Please design the arm that turns inside the box of a pair of fine pliers. Take the pivot as origin, Y forward and X toward this arm's jaw, with the jaws shut on X = 0.

The box has a 4.00 mm slot between two 2 mm cheeks. These are 13 mm wide and end in 10.5 mm arcs about the origin. The slot's end walls are arcs of 14 mm radius about (11, 3) and (-11, -5). As the jaws open, the box turns counter-clockwise against this arm, and at 35 degrees the front wall should stop it. The pivot pin is 2.95 mm where this arm turns. The cheeks are spread hot, pass over this arm's jaw and are closed on the tongue while both arms are soft; hardening follows.

The jaw ends at Y = 44.5. The handle lies on the -X side and carries a return leaf, 0.6 mm thick, on a 1.6 mm rivet at (-13.3, -44.4), splayed 29 degrees. The leaf bows about 1 mm toward the handle. A soft grip is stretched over the handle, from about Y = -29 to its end.

A hard squeeze is 150 N at Y = -100, giving 337 N at the tip. Bench use, damp, nothing may flake. Yearly need: 30,000.

Everything turns on the tongue. It is ground to 3.96 mm, which leaves 0.04 mm of play in the slot, and its 3 mm hole leaves 0.05 mm on the pin. Jaw and handle stay up to 8 mm thick, level with the cheeks.

The shoulders are 10.8 mm arcs on two centres 2 mm apart, so the cheeks pass their walls with at least 0.3 mm of room. A 0.3 mm radius at their root eases the stress and keeps within that room: with the jaws shut, the cheeks' square corners end 0.07 mm short of where it begins. A 0.5 mm radius would fill the room and clear the corners by less than 0.01 mm, which is less than the joint's play. The jaw is tightest 3 mm behind its tip: 337 x 3 / 0.84 mm³ = about 1,200 MPa.

The tongue's front edge lies at Y = 3.6. With the box turned by 35 degrees, the slot's front wall reaches exactly that line, so the stop costs no extra piece.

Hardened stainless 420 yields at about 1,250 MPa and needs no plating. The arm is forged flat, then milled from both sides. The leaf gets a flat seat, relieved in front.

CAD program (CadQuery, mm):

```python
"""Inner arm."""

from math import cos, radians, sin

import cadquery as cq

FULL = 35  # opening at the stop
THICK = 8
TIP, TIP_W, JAW_BASE = 44.5, 1, 0
JAW_TAPER = 0.21  # width gained per length
TIP_T, JAW_RISE = 2.4, 0.15  # the tip's thickness, and what each side gains per length
BOX_W, BOX_R, CHAMFER = 13, 10.5, 0.6
SHOULDER_R, SHOULDER_SHIFT = 10.8, 2  # the two arcs lie off the pivot, which leaves wedge gaps
SHOULDER_FILLET = 0.3  # at the root of the tongue; it begins beyond the cheeks' square corners
PIVOT_D = 3
SLOT, SLOT_PLAY = 4, 0.04  # the tongue is as thick as both cheeks together
SLOT_R, SLOT_CUTS = 14, ((-11, 3), (11, -5))  # the box's slot: a disc cutter sinks in from each side, as far as these centres; here X runs toward the box's own jaw, against this arm's X
NECK_R, HEEL_Y, HEEL_R = 5.5, -3.5, 8  # where the tongue narrows to the jaw, and to the shank
NOTCH = (-0.5, -BOX_R)
SPLAY, SPLAY_Y, SPLAY_R = 29, -18.5, 25
KNEE_DOWN = 2.5  # the inner edge bends so far below the outer
SEAT_DOWN, SEAT_W = 26, 6.6  # from the shank's bend to the rivet; the handle's width there
SEAT_FRONT, SEAT_REAR, SEAT_R = 3.5, 4, 2.5
RELIEF, RELIEF_RUN = 1.2, 2  # before its seat the leaf stands free of the handle
RIVET_D = 1.6
RIVET_HEAD = 2.8
SHANK = ((-9, -11, 10, 14), (-13, -9, 6, 10.7), (-17, -7.8, 2.8, 8.8), (-22, -8.9, 0, 7.8), (-28, -12, -3, 7.2))
HANDLE = ((-34, -15.4, -6.6, 6.9), (-40, -18.7, -9.8, 6.8), (-47, -22, -13.5, 6.7), (-54, -24.6, -17, 6.6),
          (-61, -25.8, -19, 6.5), (-70, -26.2, -19.5, 6.3), (-82, -26, -19.4, 6), (-95, -25.3, -19.3, 5.4),
          (-108, -24.3, -19.4, 4.7), (-120, -23.4, -19.7, 3.7))
HANDLE_FULLNESS = 0.71


def upright(origin, angle):
    """A plane square to the arm's flat side, its X axis at this angle to the arm's."""
    c, s = cos(radians(angle)), sin(radians(angle))
    return cq.Plane(origin, xDir=(c, s, 0), normal=(s, -c, 0))


HALF = BOX_W / 2
TONGUE = SLOT - SLOT_PLAY
STOP_Y = (SLOT_CUTS[1][1] * cos(radians(FULL)) - SLOT_CUTS[1][0] * sin(radians(FULL))
          + SLOT_R)  # wide open, this edge of the tongue lies flat on the slot's front wall
SEAT = upright(upright((-HALF, SPLAY_Y, 0), 90 - SPLAY).toWorldCoords((-SEAT_DOWN, 0, SEAT_W)), 90 - SPLAY)


def on_seat(along, off=0):
    return SEAT.toWorldCoords((along, 0, off)).toTuple()[:2]


def jaw_width(y):
    return TIP_W + JAW_TAPER * (TIP - y)


def jaw_height(y):
    return TIP_T / 2 + JAW_RISE * (TIP - y)


def point_at(guide, y):
    """The point where a guide curve, which runs towards -Y, passes this y."""
    low, high = 0.0, 1.0
    for _ in range(40):
        middle = (low + high) / 2
        if guide.positionAt(middle).y > y:
            low = middle
        else:
            high = middle
    return guide.positionAt((low + high) / 2)


def oval_bar(rows, fullness, steps=28):
    """A loft through evenly spaced ovals between two guide curves, and a round end."""
    back = cq.Edge.makeSpline([cq.Vector(outer, y, thick) for y, outer, _, thick in rows])
    belly = cq.Edge.makeSpline([cq.Vector(inner, y, thick) for y, _, inner, thick in rows])
    first, last, ovals = rows[0][0], rows[-1][0], []
    for y in (first + (last - first) * i / steps for i in range(steps + 1)):
        outer, inner = point_at(back, y), point_at(belly, y)
        ovals.append((y, (outer.x + inner.x) / 2, (inner.x - outer.x) / 2, outer.z / 2))
    _, x, a, b = ovals[-1]
    dome = [(last - b * sin(turn), x, a * cos(turn), b * cos(turn)) for turn in map(radians, range(0, 90, 20))]
    half = [(1, 0), (fullness, fullness), (0, 1), (-fullness, fullness)]
    ring = half + [(-u, -v) for u, v in half]

    def oval(y, x, a, b):
        points = [cq.Vector(x + a * u, y, b * v) for u, v in ring]
        edge = cq.Edge.makeSpline(points, periodic=True, parameters=[float(i) for i in range(len(ring) + 1)])
        return cq.Wire.assembleEdges([edge])

    bar, end = (cq.Solid.makeLoft([oval(*row) for row in stretch]) for stretch in (ovals, dome))
    return cq.Workplane(obj=bar).union(cq.Workplane(obj=end))


def outline():
    """The flat sides of an arm. It stands clear of the jaw's back and of the handle, which are rounded."""
    knee, bend = on_seat(SEAT_DOWN - KNEE_DOWN, -RELIEF), (-HALF, SPLAY_Y)
    step, seat_end = on_seat(SEAT_FRONT + RELIEF_RUN, -RELIEF), on_seat(-SEAT_REAR)
    round_handle = [on_seat(-12, 4), (0, -130), (-40, -130), (-40, -65), on_seat(-16, -SEAT_W)]
    front, root, heel = (-HALF, STOP_Y), (0, STOP_Y), (HALF, HEEL_Y)
    points = [root, (0, TIP), (HALF, TIP), heel,
              NOTCH, knee, step, on_seat(SEAT_FRONT), seat_end, *round_handle, bend, front]
    plan = cq.Sketch().face(cq.Wire.makePolygon([cq.Vector(*p) for p in points], close=True))
    for point, radius in ((root, NECK_R), (NOTCH, HEEL_R), (knee, SPLAY_R), (bend, SPLAY_R), (step, SEAT_R), (seat_end, SEAT_R)):
        plan = plan.vertices(cq.selectors.NearestToPointSelector((*point, 0))).fillet(radius).reset()
    return plan


def rounded_form():
    """Handle, shank and the jaw's cone."""
    handle, shank_top = oval_bar(SHANK + HANDLE, HANDLE_FULLNESS), SHANK[0][0]
    jaw = (
        cq.Workplane("XZ", origin=(0, JAW_BASE, 0))
        .ellipse(jaw_width(JAW_BASE), jaw_height(JAW_BASE), rotation_angle=180)
        .workplane(offset=JAW_BASE - (TIP + 2))
        .ellipse(jaw_width(TIP + 2), jaw_height(TIP + 2), rotation_angle=180)
        .loft()
    )
    middle = (
        cq.Workplane("XY")
        .box(2 * BOX_W, JAW_BASE - shank_top + 2, 2 * THICK)
        .translate((0, (JAW_BASE + shank_top) / 2, 0))
    )
    return handle.union(jaw).union(middle)


def rivet_hole():
    """The countersunk hole, from the handle's outer side through the seat."""
    outside = cq.Plane(SEAT.toWorldCoords((0, 0, -SEAT_W)), xDir=SEAT.zDir, normal=(0, 0, 1))
    hole_r, head_r = RIVET_D / 2, RIVET_HEAD / 2
    return (
        cq.Workplane(outside)
        .polyline([(-RIVET_HEAD, 0), (-RIVET_HEAD, head_r), (0, head_r), (head_r - hole_r, hole_r),
                   (SEAT_W + 1, hole_r), (SEAT_W + 1, 0)])
        .close()
        .revolve(360, (0, 0, 0), (1, 0, 0))
    )


plain = (
    cq.Workplane("XY")
    .workplane(offset=-THICK / 2)
    .placeSketch(outline())
    .extrude(THICK)
    .edges("|Y")
    .filter(lambda edge: HALF - 1 < abs(edge.Center().x) < HALF + 1)
    .chamfer(CHAMFER)
    .intersect(rounded_form())
    .cut(rivet_hole())
)
recess = (
    cq.Workplane("XY", origin=(0, 0, TONGUE / 2))
    .slot2D(SHOULDER_SHIFT + 2 * SHOULDER_R, 2 * SHOULDER_R, -45)
    .extrude(THICK)
    .faces("<Z")
    .edges()
    .fillet(SHOULDER_FILLET)
)
pivot = cq.Workplane("XY", origin=(0, 0, -THICK)).circle(PIVOT_D / 2).extrude(2 * THICK)
arm = plain.cut(recess).cut(recess.mirror("XY")).cut(pivot)

result = arm
```
